- Holds three aerials at the tail of a quadcopter.
- Datum: the floor plate's top face, midway between two M3 screws at y ±8; x forward, z up. The plate ends at x -3.8.
- Video aerial: 128 mm long and 9.4 g with its plug, pointing back and about 30 degrees up. It screws onto an SMA jack with a 6.35 mm thread and an 8 mm hexagon, which must not turn when the aerial is tightened. Its cable comes from the front.
- Two receiver aerials, T-shaped, lying across the tail near floor level, below the propellers. Each has a soft hub, 4.6 mm thick and 30 mm long, with a lead leaving its middle through a stub that tapers from 3.4 to 2.4 mm. They must come out by hand.
- Posts 5 mm thick stand at (6, ±16.5). A roof plate lies at z 30.
- Knocks on landing; dry weather.
- 1,000 a year.

One piece with clips, a sloping bore and cable passages has undercuts in several directions. A mould would need slides, so at 1,000 a year I print it in PA12, which is tough and lets clips spring.

A 3 mm foot takes the two screws, with recesses 6.2 mm across for their heads. Two legs carry an eight-sided barrel, 12 mm across flats, tilted 31 degrees. Inside it an 8.5 mm hexagonal pocket keeps the jack from turning, behind a 2.5 mm wall that the panel nut clamps.

The inner receiver aerial snaps up into two eyes just behind the plate's edge. The outer one snaps into clips at the end of a sloping channel, which also guides its lead. All clips have a 4.4 mm bore, so they squeeze the 4.6 mm hubs, and a 3.9 mm mouth that lets them out by hand. Gaps of 3.6 mm hold each aerial's stub, so it can't slide sideways.

The holes for ties in the channel's walls are 3 mm across: a common cable tie, 2.5 x 1 mm, needs 2.7 mm, so holes of 2.2 mm would be 0.5 mm too small. They sit between the end of the outer aerial's stub and the legs, so that a tie meets neither.

The model, in build123d:

```python
"""Tail mount. The origin lies on the floor between its two screws."""

import math
from build123d import *

POST_H = 30


def pair(x, y):
    return [(x, -y), (x, y)]


TAIL_SCREW_Y = 8
SMA_AT, SMA_ANGLE = (-10, 18.5), 31  # on the tail mount
SMA_D = 6.35
SMA_AF = 8
SMA_WALL = 2.5
SMA_BARREL_AF = 12
SMA_BARREL_L = 9
PRINT_PLAY = 0.25
T_HUB_D = 4.6
T_INNER, T_OUTER, CHANNEL_ANGLE = (-8, 0), (-22.6, -0.8), 49  # on the tail mount
CLIP_BORE, CLIP_MOUTH, EYE_W = T_HUB_D - 0.2, 3.9, 8  # the clips squeeze the antennas' soft hubs
STUB_SLOT = 3.6
SADDLE_Z = 2.5
SADDLE_H = 2
FOOT_T, CHEEK_W, CHEEK_T, HEAD_ROOM_D = 3, 9.6, 1.5, 6.2
LOW = (Align.CENTER, Align.CENTER, Align.MIN)
SMA_PLANE = Plane((SMA_AT[0], 0, SMA_AT[1]), x_dir=(0, 1, 0), z_dir=(-math.cos(math.radians(SMA_ANGLE)), 0, math.sin(math.radians(SMA_ANGLE))))


def clip_opening():
    """The bore of a clip for a T antenna, with its mouth and lead-in toward -y."""
    with BuildSketch() as opening:
        Circle(CLIP_BORE / 2)
        with Locations((0, -EYE_W / 2)):
            Rectangle(CLIP_MOUTH, EYE_W)
        Polygon((-CLIP_MOUTH / 2, -2.2), (-3.2, -5), (3.2, -5), (CLIP_MOUTH / 2, -2.2), align=None)
    return opening.sketch


channel, inside, heel, back = Location(T_OUTER, CHANNEL_ANGLE), CHEEK_W / 2 - CHEEK_T, -5.4, -11
with BuildPart() as mount:
    with BuildSketch():
        SlotCenterToCenter(2 * TAIL_SCREW_Y, 7.6, rotation=90)
        with Locations((heel + 2, 0)):
            Rectangle(4, 28)
    extrude(amount=FOOT_T)
    with BuildSketch(Plane.XZ):  # the legs, as wide as the barrel; the jack slides in over their front slope
        Polygon((3.8, 0), (3.8, 6.5), (-3.9, 11.1), (-2.4, 13.7), (back, 16), (back, SADDLE_Z), (heel, SADDLE_Z), (heel, 0), align=None)
    extrude(amount=SMA_BARREL_AF / 2, both=True)
    with BuildSketch(Plane.XZ):  # the channel's walls
        with Locations(channel * Pos(10, -1)):
            Rectangle(20, 7)
    extrude(amount=CHEEK_W / 2, both=True)
    with BuildSketch(Plane.XZ):  # the passage between them
        with Locations((0, FOOT_T)):
            Rectangle(60, 30, align=(Align.CENTER, Align.MIN))
        with Locations(channel):
            Rectangle(12, 12)
        with Locations(channel * Pos(5.5, -3.6)):
            Rectangle(11, 1.8, mode=Mode.SUBTRACT)  # the channel's floor
        with Locations((back, SADDLE_Z)):
            Rectangle(heel - back, SADDLE_H, align=Align.MIN, mode=Mode.SUBTRACT)  # the saddle over the inner antenna
    extrude(amount=inside, both=True, mode=Mode.SUBTRACT)
    with Locations((back, 0, 0)):
        Box(9, STUB_SLOT, SADDLE_Z + SADDLE_H, align=(Align.MIN, Align.CENTER, Align.MIN), mode=Mode.SUBTRACT)
    with BuildSketch(SMA_PLANE):
        RegularPolygon(SMA_BARREL_AF / 2, 8, major_radius=False, rotation=22.5)
    extrude(amount=-SMA_BARREL_L)
    with BuildSketch(SMA_PLANE.offset(-SMA_WALL)):
        RegularPolygon(SMA_AF / 2 + PRINT_PLAY, 6, major_radius=False, rotation=30)  # keys the SMA jack
    extrude(amount=SMA_WALL - SMA_BARREL_L - PRINT_PLAY, mode=Mode.SUBTRACT)
    with BuildSketch(SMA_PLANE):
        Circle(SMA_D / 2 + PRINT_PLAY)
    extrude(amount=-SMA_WALL, mode=Mode.SUBTRACT)
    for y in (-10, 14):  # the inner antenna's eyes
        with BuildSketch(Plane.XZ.offset(-y)):
            with Locations(T_INNER):
                RectangleRounded(EYE_W, EYE_W, 1)
        extrude(amount=4)
    for y in (-STUB_SLOT / 2, 8):  # the outer antenna's clips
        with BuildSketch(Plane.XZ.offset(-y)):
            with Locations(channel * Pos(0, -0.5)):
                Circle(CLIP_BORE / 2 + 1.9)
        extrude(amount=8 - STUB_SLOT / 2)
    with BuildSketch(Plane.XZ):
        with Locations(T_INNER, channel * Rot(0, 0, 180)):
            add(clip_opening())
        with Locations(channel * Pos(8, -0.6), channel * Pos(14.5, -0.6)):
            Circle(1.5)  # holes for ties 2.5 x 1, clear of the stub and the legs
    extrude(amount=15, both=True, mode=Mode.SUBTRACT)
    with Locations(*pair(0, TAIL_SCREW_Y)):
        Cylinder(1.7, FOOT_T, align=LOW, mode=Mode.SUBTRACT)
        with Locations((0, 0, FOOT_T)):
            Cylinder(HEAD_ROOM_D / 2, POST_H, align=LOW, mode=Mode.SUBTRACT)

result = mount.part
```
